Two of these, with inner faces 23.8 mm apart, form the rear frame of a toy crawler and carry its battery holder. Take the 2 mm axle's centre as zero, with x pointing from the hinge end towards the axle: the 2 mm hinge rod is at (-101, 9) and a 2 mm link rod at (-81, 9), each putting up to 30 N on the plate. Cross bars 2 mm thick, with tabs 5.2 mm wide along x, enter at x = -59.5 and -26, y = 6. The holder is 58 mm long, centred at x = -39, with its underside at y = 13 on foam pads 1 mm thick, adhesive on both faces, and mustn't come away when a child prises out a cell. Yearly need: 100,000, for dry indoor use.

Everything this plate meets lies in one plane, so it is laser-cut from 2 mm plywood. The outline is 110 × 24 mm, rounded at the hinge end.

The holder sits in a notch with its floor at y = 12, one pad below the holder. The notch is 57.8 mm long for a 58 mm holder, so its ends wedge the holder as well as the pads holding it. Chamfers of 0.6 mm at the mouth start it. Below the notch 15 mm of wood carries the frame, less 2.2 mm at each cross bar's slot.

The cross bars' slots are 5 × 2.2 mm: 0.2 mm tight on the tabs' cut edges, and loose on the sheet's thickness, which varies. That leaves 4.9 mm between slot and notch. The three rod holes are 2.3 mm for free running, and 30 N on 2 × 2 mm of wood is 7.5 MPa.

The model, in CadQuery:

```python
"""Rear plate."""

import cadquery as cq

PLY = 2
ROD_D = 2
CUT_PLAY = 0.3  # in a laser-cut hole
PIVOT_HOLE = ROD_D + CUT_PLAY
CORNER_R = 2
REAR_W, REAR_MID, REAR_FOOT, REAR_TOP = 24, 9, 3.2, -107
REAR_HINGE_X = -101
ROCKER = 20  # hinge to link rod
NOTCH_X, NOTCH_FLOOR, NOTCH_LEAD_IN = -39, 12, 0.6
NOTCH_GRIP = 0.2  # the notch is shorter than the cell holder, and wedges it between its ends
SLOT_XS, SLOT_Y, SLOT_L, SLOT_W = (-59.5, -26), 6, 5, PLY + 0.2
HOLDER_L = 58

plate = (
    cq.Workplane("XY")
    .moveTo(REAR_TOP + REAR_W / 2, REAR_MID - REAR_W / 2)
    .lineTo(REAR_FOOT, REAR_MID - REAR_W / 2)
    .lineTo(REAR_FOOT, REAR_MID + REAR_W / 2)
    .lineTo(REAR_TOP + REAR_W / 2, REAR_MID + REAR_W / 2)
    .threePointArc((REAR_TOP, REAR_MID), (REAR_TOP + REAR_W / 2, REAR_MID - REAR_W / 2))
    .close()
    .extrude(PLY)
    .edges("|Z and >X")
    .fillet(CORNER_R)
)

# seat of the cell holder
plate = (
    plate.faces(">Z")
    .workplane(origin=(0, 0, 0))
    .moveTo(NOTCH_X, NOTCH_FLOOR + REAR_W / 2)
    .rect(HOLDER_L - NOTCH_GRIP, REAR_W)
    .cutThruAll()
    .edges("|Z and >Y")
    .sort(lambda e: abs(e.Center().x - NOTCH_X))[:2]
    .chamfer(NOTCH_LEAD_IN)
)

plate = (
    plate.faces(">Z")
    .workplane(origin=(0, 0, 0))
    .pushPoints([(x, SLOT_Y) for x in SLOT_XS])
    .rect(SLOT_L, SLOT_W)
    .cutThruAll()
    .pushPoints([(0, 0), (REAR_HINGE_X, REAR_MID), (REAR_HINGE_X + ROCKER, REAR_MID)])
    .hole(PIVOT_HOLE)
)

result = plate
```
